The last gear of a waterproof servo and its shaft deliver 4.41 N·m at stall to a steering arm, whose link adds a 221 N side pull 24.9 mm above the datum, the top of the lower bearing. That bearing has a 4 mm bore and is 5 mm wide; the upper one, 6 mm bore, spans 10.8 to 14.3 mm, a 6 mm seal ring sits just above it, and from 15.8 mm the shaft stands in the wet and needs a 25-tooth spline, module 0.22, 5.9 mm over the tips, with an M3 centre thread. A 9-tooth pinion (module 0.5, 25°) 10.3 mm away drives it 3.56 times slower between 2.9 and 8.1 mm, on that axis a 15.1 mm wheel passes from 0.3 to 1.1 mm and a 13.5 mm wheel from 8.1 to 10.5 mm, the housing is 17 mm across, and a sensor blade 1.46 mm thick, slit along its middle so that it springs, enters from below; 20,000 a year, and our finest hob is module 0.3.

One piece from gear to spline leaves no joint to slip under 4.41 N·m. The spline is exposed to water and the teeth need hardness, so I choose stainless 420, hardened right through.

The spline is too fine for our hobs, so the blank is injection moulded in metal with the spline on it. The 32 gear teeth, module 0.5, are hobbed afterwards, and the journals are ground after hardening.

The teeth carry 549 N on a 4.8 mm face. They measure 16.7 mm over the tips, just inside the housing. Above them the shoulder is 6.6 mm across: enough to stop against the 6 mm bearing, and still 0.25 mm clear of the 13.5 mm wheel. Below them it is 4.8 mm across, which stops against the 4 mm bearing and clears the 15.1 mm wheel by 0.35 mm.

The weakest section in torsion is the spline's root, 4.9 mm across and tapped M3: about 220 MPa at stall, which hardened 420 bears easily. A slot in the foot, 1.4 mm wide with a flared mouth, grips the sensor's blade without play.

The model, in FreeCAD:

```python
"""Output gear. z = 0 is the underside of its teeth, 2.9 mm above the top of the lower bearing; heights named Z_ count from the servo's floor."""

import FreeCAD as App
import Part
from FreeCAD import Vector
from math import acos, cos, degrees, pi, radians, sin, tan


class Bearing:
    def __init__(self, bore, outside, width, inner_ring_d, outer_ring_bore):
        self.bore = bore
        self.outside = outside
        self.width = width
        self.inner_ring_d = inner_ring_d
        self.outer_ring_bore = outer_ring_bore


class Gear:
    def __init__(self, module, angle, teeth, shift, tip_d, thinning):
        self.module = module
        self.angle = angle
        self.teeth = teeth
        self.shift = shift
        self.tip_d = tip_d
        self.thinning = thinning


EDGE = 0.1
LEAD_IN = 0.3
OUTPUT_X = -10
STAGE_4 = 0.5, 25, (9, 32), 0.4, 5.8, 0.03
CENTRE_X = OUTPUT_X + 10.3
WHEEL_1_T = 0.8
WHEEL_2_T = 1
WHEEL_3_T = 2.4
OUTPUT_T = 4.8
GEAR_GAP = 0.4
END_PLAY = 0.05
BUSH_FLANGE_T = 0.25
UPPER_BEARING, LOWER_BEARING = Bearing(6, 13, 3.5, 8, 11), Bearing(4, 13, 5, 6.7, 10.4)
Z_DECK = 19
DECK_T = 3
NEST_DEPTH = 1
Z_NEST = Z_DECK + DECK_T - NEST_DEPTH
Z_GEAR_1 = Z_NEST + BUSH_FLANGE_T + END_PLAY
Z_GEAR_2 = Z_GEAR_1 + WHEEL_1_T + GEAR_GAP
Z_OUTPUT = Z_GEAR_2 + WHEEL_2_T + GEAR_GAP
Z_GEAR_TOP = Z_OUTPUT + OUTPUT_T + GEAR_GAP + WHEEL_3_T
Z_SEATS = Z_GEAR_TOP + END_PLAY + BUSH_FLANGE_T  # underside of the upper bearing
SPLINE = Gear(0.22, 30, 25, -0.1, 5.9, 0.02)
Z_SHAFT_END = 42.6
SPLINE_L = 5.8
SHAFT_THREAD, SHAFT_THREAD_DEPTH, SHAFT_DRILL, SHAFT_DRILL_DEPTH, SHAFT_SINK_D = 3, 5, 2.5, 14.5, 3.5
UPPER_SHOULDER_D, LOWER_SHOULDER_D = 6.6, 4.8
DRIVE_SLOT_W, DRIVE_SLOT_DEPTH = 1.4, 2


def polar(radius, angle):
    return Vector(radius * cos(radians(angle)), radius * sin(radians(angle)), 0)


def involute(angle):
    return tan(angle) - angle


def gear_pair(stage, centres):
    """A stage's pinion, and its wheel with the shift that this centre distance asks for."""
    module, angle, (few, many), shift, tip_d, backlash = stage
    pressure = radians(angle)
    working = acos(module * (few + many) / 2 * cos(pressure) / centres)
    wheel_shift = round((few + many) * (involute(working) - involute(pressure)) / 2 / tan(pressure) - shift, 3)
    wheel_tip_d = round(module * (many + 2 + 2 * wheel_shift), 1)
    return Gear(module, angle, few, shift, tip_d, backlash / 2), Gear(module, angle, many, wheel_shift, wheel_tip_d, backlash / 2)


OUTPUT_WHEEL = gear_pair(STAGE_4, CENTRE_X - OUTPUT_X)[1]


def half_tooth(gear, radius):
    """Half the angle that an involute tooth spans at this radius, in degrees."""
    pitch, pressure = gear.module * gear.teeth / 2, radians(gear.angle)
    thickness = gear.module * (pi / 2 + 2 * gear.shift * tan(pressure)) - gear.thinning
    return degrees(thickness / 2 / pitch + involute(pressure) - involute(acos(min(pitch * cos(pressure) / radius, 1))))


def gear_outline(gear, z=0.0):
    """Involute spur teeth, the first one on +x."""
    tip, root = gear.tip_d / 2, gear.module * (gear.teeth / 2 + gear.shift - 1.25)
    foot = max(root, gear.module * gear.teeth / 2 * cos(radians(gear.angle)))
    flank = [(r, half_tooth(gear, r)) for r in (foot, (foot + tip) / 2, tip)]
    step, edges = 360 / gear.teeth, []
    for middle in (k * step for k in range(gear.teeth)):
        rise = [polar(r, middle - half) for r, half in flank]
        fall = [polar(r, middle + half) for r, half in reversed(flank)]
        gap = [polar(root, middle + turn) for turn in (flank[0][1], step / 2, step - flank[0][1])]
        for points in (rise, [rise[-1], polar(tip, middle), fall[0]], fall):
            edges.append(Part.Arc(*points).toShape())
        if foot > root:
            edges.append(Part.makeLine(fall[-1], gap[0]))
        edges.append(Part.Arc(*gap).toShape())
        if foot > root:
            edges.append(Part.makeLine(gap[-1], polar(foot, middle + step - flank[0][1])))
    return Part.Face(Part.Wire(edges)).translated(Vector(0, 0, z))


def tip_bevel(gear, z, size):
    """The ring that bevels the teeth's upper ends at this height."""
    tip, run_out = gear.tip_d / 2, size + EDGE
    base = Vector(0, 0, z - run_out)
    ring = Part.makeCylinder(tip + EDGE, run_out, base)
    return ring.cut(Part.makeCone(tip + EDGE, tip - size, run_out, base))


def output_shaft():
    upper, lower, end = Z_SEATS - 2 * END_PLAY - Z_OUTPUT, Z_NEST - Z_OUTPUT, Z_SHAFT_END - Z_OUTPUT
    foot = lower - LOWER_BEARING.width + EDGE

    # Shoulders and journals
    upper_shoulder = Part.makeCylinder(UPPER_SHOULDER_D / 2, upper)
    upper_journal = Part.makeCylinder(UPPER_BEARING.bore / 2, end - SPLINE_L)
    rim = [e for e in upper_journal.Edges if e.CenterOfMass.z > end - SPLINE_L - EDGE]
    upper_journal = upper_journal.makeChamfer(2 * EDGE, rim)
    lower_shoulder = Part.makeCylinder(LOWER_SHOULDER_D / 2, -lower, Vector(0, 0, lower))
    lower_journal = Part.makeCylinder(LOWER_BEARING.bore / 2, -foot, Vector(0, 0, foot))
    rim = [e for e in lower_journal.Edges if e.CenterOfMass.z < foot + EDGE]
    lower_journal = lower_journal.makeChamfer(LEAD_IN, rim)
    shaft = upper_shoulder.multiFuse([upper_journal, lower_shoulder, lower_journal]).removeSplitter()

    # Spline with its lead-in, and the M3 thread for a horn screw
    spline = gear_outline(SPLINE, end - SPLINE_L).extrude(Vector(0, 0, SPLINE_L))
    spline = spline.cut(tip_bevel(SPLINE, end, LEAD_IN))
    shaft = shaft.fuse(spline).removeSplitter()
    sink = SHAFT_SINK_D / 2
    shaft = shaft.cut(Part.makeCylinder(SHAFT_THREAD / 2, SHAFT_THREAD_DEPTH, Vector(0, 0, end - SHAFT_THREAD_DEPTH)))
    shaft = shaft.cut(Part.makeCone(0, sink, sink, Vector(0, 0, end - sink)))
    shaft = shaft.cut(Part.makeCylinder(SHAFT_DRILL / 2, SHAFT_DRILL_DEPTH, Vector(0, 0, end - SHAFT_DRILL_DEPTH)))

    # Slot that turns the potentiometer, with a flared mouth
    x, half = -LOWER_BEARING.bore, DRIVE_SLOT_W / 2
    slot = Part.makePolygon([
        Vector(x, -half - LEAD_IN, foot),
        Vector(x, half + LEAD_IN, foot),
        Vector(x, half, foot + LEAD_IN),
        Vector(x, half, foot + DRIVE_SLOT_DEPTH),
        Vector(x, -half, foot + DRIVE_SLOT_DEPTH),
        Vector(x, -half, foot + LEAD_IN),
        Vector(x, -half - LEAD_IN, foot),
    ])
    return shaft.cut(Part.Face(slot).extrude(Vector(2 * LOWER_BEARING.bore, 0, 0)))


gear = gear_outline(OUTPUT_WHEEL).extrude(Vector(0, 0, OUTPUT_T))
gear = gear.cut(tip_bevel(OUTPUT_WHEEL, OUTPUT_T, LEAD_IN))
gear = gear.fuse(output_shaft()).removeSplitter()

result = gear
Part.show(result)
```
